Left wall of a tracked mower's welded frame. Places are (y,z) in mm: y rearward from 60 behind the cutter's axis, z up from the ground.
- Hood outline: (−530,292), (−530,485.5), (−215,567). Rear box outline: (413,508), (536,508), (598,418), (598,280).
- Gearmotor inside: boss 62 at (222,335), four M10 on a 110 circle, one of them 24° forward of vertical. It passes on 105 N m and 2,200 N of track pull; a separate backing plate takes its overhang.
- M8 lift pivots: (−398,272), (−40,272), (−60,433).
- Track beam: meets the outer face at z 168 to 172, y −306 to 337. Separate tubes take its twist.
- Cross tubes: centred at (−504,305) and (455,255).
- M6 panel screws: (−515,345), (−515,407), (−455,489), (−366,512), (−277,535), (380,305), (380,365). M5: (515,493), (583,344), (583,400).
- Fan: (488,333), M4 on 82.5 square. 22 mm fittings: (466,456), (468,411).
- Hands must reach a cable plug inside at (−487,362).
- Outdoor use; 300 a year.

Everything on this wall lies in one plane, so I make it as one flat laser-cut blank of S355, 4 mm thick. One cut places the pivots, gearmotor and panel screws relative to each other.

The tubes take the beam's twist, so the plate works mainly in its own plane. Shared by four gearbox bolts, 105 N m on a 55 mm radius gives 480 N each, and the track pull adds up to 550 N. Over 10 × 4 mm that is about 26 MPa of bearing pressure.

The pivot holes are 8.4 mm, a close fit for M8, because they locate the lift. The panel holes have normal clearance. The fan gets an 84 mm opening, and the two panel fittings get 22.3 mm holes.

A window 375 mm long and 124 mm high gives a hand its way to the plug. It ends ahead of the upper pivot, so that bolt keeps solid plate around it. Two smaller windows lie near the top edge. Along the beam, the bottom edge runs straight at z 168, level with the underside of the beam's top sheet.

Sharp laser-cut edges can cut a hand in the window and leave paint thin, so all cut edges are brushed to a 0.3 mm radius on both faces before welding. The solid leaves this radius off. The welded frame is painted red against the weather.

The part in CadQuery (millimetres):

```python
"""Left side plate."""

import math
import cadquery as cq

SIDES = (1, -1)  # left, right


def polar(length, degrees, centre=(0, 0)):
    return centre[0] + length * math.cos(math.radians(degrees)), centre[1] + length * math.sin(math.radians(degrees))


def square(across, along):
    """The four corners of a centred hole pattern."""
    return [(i * across / 2, j * along / 2) for i in SIDES for j in SIDES]


PLATE = 4
CLEAR = {3: 3.4, 4: 4.5, 5: 5.5, 6: 6.6, 8: 9, 10: 11, 12: 13}  # clearance holes
BOLT_FIT = 8.4  # close hole for the M8 pivot bolts
NOSE_Y, NOSE_LOW, NOSE_R = -530, 292, 35
CHIN = (-505, 252)
HOOD_END, ROOF_Z, HOOD_SLOPE = -215, 567, 14.5
NOSE_TOP = ROOF_Z - (HOOD_END - NOSE_Y) * math.tan(math.radians(HOOD_SLOPE))
PEAK_Y = 255
BOX_TOP_Y = 413
BOX_CORNER_Y = 536
TAIL_Y = 598
BOX_LOW = 280
TAIL_Z = 418
BOX_TOP_Z = 508
BIG_WINDOW = [(-489, 346, 36), (-143, 346, 3), (-161, 378, 12), (-114, 470, 6), (-390, 470, 40), (-489, 438, 20)]
SLIM_WINDOW = [(-272, 502, 1.5), (-52, 502, 14), (-52, 531, 14), (-152, 531, 60)]
REAR_WINDOW = [(146, 493, 8), (300, 493, 3), (300, 500, 3), (250, 521, 20), (146, 521, 18)]
HOOD_SCREW_IN = 15
NOSE_SCREWS = (345, 407)  # heights
SLOPE_SCREWS = (68, 160, 252)  # down the slope from the rear edge
BEAM_TOP = 172
SPROCKET = (222, 335)
MOTOR_LEAN = 24
GEAR_BOSS = 62
GEAR_BOLTS = [polar(55, 90 + MOTOR_LEAN + 90 * k, SPROCKET) for k in range(4)]
PIVOT_Y, PIVOT_Z = (-398, -40), 272
RAM_Y = -60
RAM_Z = 433
POSTS = [(y, PIVOT_Z) for y in PIVOT_Y] + [(RAM_Y, RAM_Z)]
WALL_SCREWS = [(380, 305), (380, 365)]
TOP_SIDE_SCREW = (515, 493)
DOOR_SCREWS = [(TAIL_Y - HOOD_SCREW_IN, z) for z in (344, 400)]  # the upper one keeps clear of the door's bend
STOP_AT = (466, 456)
SOCKET_AT = (468, 411)
FAN_AT = (488, 333)
PANEL_HOLE = 22.3
FAN_BORE = 88
FAN_SCREWS = square(82.5, 82.5)
ON_SLOPE = cq.Plane((0, HOOD_END, ROOF_Z), (1, 0, 0), (0, *polar(1, 90 + HOOD_SLOPE)))
HOOD_SCREWS = [(NOSE_Y + HOOD_SCREW_IN, z) for z in NOSE_SCREWS] + [
    ON_SLOPE.toWorldCoords((0, -d, -HOOD_SCREW_IN)).toTuple()[1:] for d in SLOPE_SCREWS
]


def outline(corners):
    """A polygon as thick as the plate; a third number rounds that corner."""
    shape = (
        cq.Workplane("YZ", origin=(-PLATE / 2, 0, 0))
        .polyline([c[:2] for c in corners])
        .close()
        .extrude(PLATE)
    )
    for y, z, *radius in corners:
        if radius:
            shape = shape.edges(cq.selectors.NearestToPointSelector((0, y, z))).fillet(radius[0])
    return shape


def side_plate():
    edge = [(NOSE_Y, NOSE_LOW), (*CHIN, 6), (-318, CHIN[1], 5), (-306, BEAM_TOP - PLATE), (400, BEAM_TOP - PLATE, 10), (535, BOX_LOW, 10), (TAIL_Y, BOX_LOW, 3),
            (TAIL_Y, TAIL_Z, 4), (BOX_CORNER_Y, BOX_TOP_Z, 4), (BOX_TOP_Y, BOX_TOP_Z, 4), (PEAK_Y, ROOF_Z, 60), (HOOD_END, ROOF_Z), (NOSE_Y, NOSE_TOP, NOSE_R)]
    plate = outline(edge)
    for window in (BIG_WINDOW, SLIM_WINDOW, REAR_WINDOW):
        plate = plate.cut(outline(window))
    face = cq.Workplane("YZ", origin=(PLATE / 2, 0, 0))
    return (
        plate.copyWorkplane(face)
        .pushPoints(HOOD_SCREWS + WALL_SCREWS).hole(CLEAR[6])
        .pushPoints([TOP_SIDE_SCREW, *DOOR_SCREWS]).hole(CLEAR[5])
        .pushPoints(POSTS).hole(BOLT_FIT)
        .pushPoints([SPROCKET]).hole(GEAR_BOSS + 0.5)
        .pushPoints(GEAR_BOLTS).hole(CLEAR[10])
        .pushPoints([FAN_AT]).hole(FAN_BORE - 4)  # the air's inlet on the left
        .pushPoints([(FAN_AT[0] + y, FAN_AT[1] + z) for y, z in FAN_SCREWS]).hole(CLEAR[4])
    )


result = side_plate().pushPoints([STOP_AT, SOCKET_AT]).hole(PANEL_HOLE)
```
